In a changeover relay, one contact swings between two fixed ones and must switch on both of its faces. It makes and breaks resistive loads of 17 A at 120 V AC, or 10 A at 240 V AC or 28 V DC. Size it for 17 A.

It sits in a 2.0 mm hole in a spring blade 5 mm wide and 0.3 mm thick. The faces of the fixed contacts are 3.25 mm apart and 4.4 mm across, slightly domed. When the moving contact rests on one, 0.75 mm must stay open to the other.

The blade tilts by up to 3 degrees to the fixed contacts, which stand upright. Contact force is only about 0.25 N on one side and 0.4 N on the other, so the surface must stay clean through storage. The contacts work in air under a cover, with no arc chute. Two go into each relay: 200,000 a year.

Switching on both faces calls for a head on each side of the blade. The gap fixes the thickness: 3.25 − 0.75 = 2.5 mm overall, which is the 0.3 mm blade and two heads of 1.1 mm.

I choose silver-nickel, which conducts well and resists the arc's wear and welding better than fine silver. Its powder is pressed, sintered, extruded and drawn to wire, from which a rivet with one head is made. The other head is upset from the shank once it is through the blade; that head takes 14.5 mm³, so the 2.0 mm shank starts about 4.9 mm long. A thin gold flash keeps the surface from tarnishing before first use, which matters at 0.25 N.

The heads are 4.4 mm across, to match the fixed contacts and stay 0.3 mm inside the blade's edges. Each is domed by 0.3 mm, a radius of about 8 mm. Flat faces would meet on an edge when the blade tilts by 3 degrees; domed ones still touch near the middle.

The shank fills the 2.0 mm hole. Its section is 3.1 mm², so 17 A gives 5.4 A/mm² over a length of only 0.3 mm.

The part in FreeCAD (millimetres):

```python
"""Moving contact."""

import math

import FreeCAD as App
import Part
from FreeCAD import Vector

BLADE_T = 0.3
CONTACT_D = 4.4
CONTACT_H = 1.1
CONTACT_CROWN = 0.3
CONTACT_SHANK = 2

head_r = CONTACT_D / 2
shank_r = CONTACT_SHANK / 2
top = CONTACT_H
bottom = -BLADE_T - CONTACT_H

# Halfway point of the crown's arc, as a radius and a depth below its tip
crown_r = (head_r**2 + CONTACT_CROWN**2) / (2 * CONTACT_CROWN)
half_angle = math.asin(head_r / crown_r) / 2
mid_r = crown_r * math.sin(half_angle)
mid_drop = crown_r * (1 - math.cos(half_angle))

# Two crowned heads joined by the shank, as a half section on XZ
side = Part.makePolygon([
    Vector(head_r, 0, top - CONTACT_CROWN),
    Vector(head_r, 0, 0),
    Vector(shank_r, 0, 0),
    Vector(shank_r, 0, -BLADE_T),
    Vector(head_r, 0, -BLADE_T),
    Vector(head_r, 0, bottom + CONTACT_CROWN),
])
lower_crown = Part.Arc(
    Vector(head_r, 0, bottom + CONTACT_CROWN),
    Vector(mid_r, 0, bottom + mid_drop),
    Vector(0, 0, bottom),
).toShape()
axis = Part.LineSegment(Vector(0, 0, bottom), Vector(0, 0, top)).toShape()
upper_crown = Part.Arc(
    Vector(0, 0, top),
    Vector(mid_r, 0, top - mid_drop),
    Vector(head_r, 0, top - CONTACT_CROWN),
).toShape()

profile = Part.Face(Part.Wire(side.Edges + [lower_crown, axis, upper_crown]))
contact = profile.revolve(Vector(0, 0, 0), Vector(0, 0, 1), 360)

result = contact
Part.show(result)
```
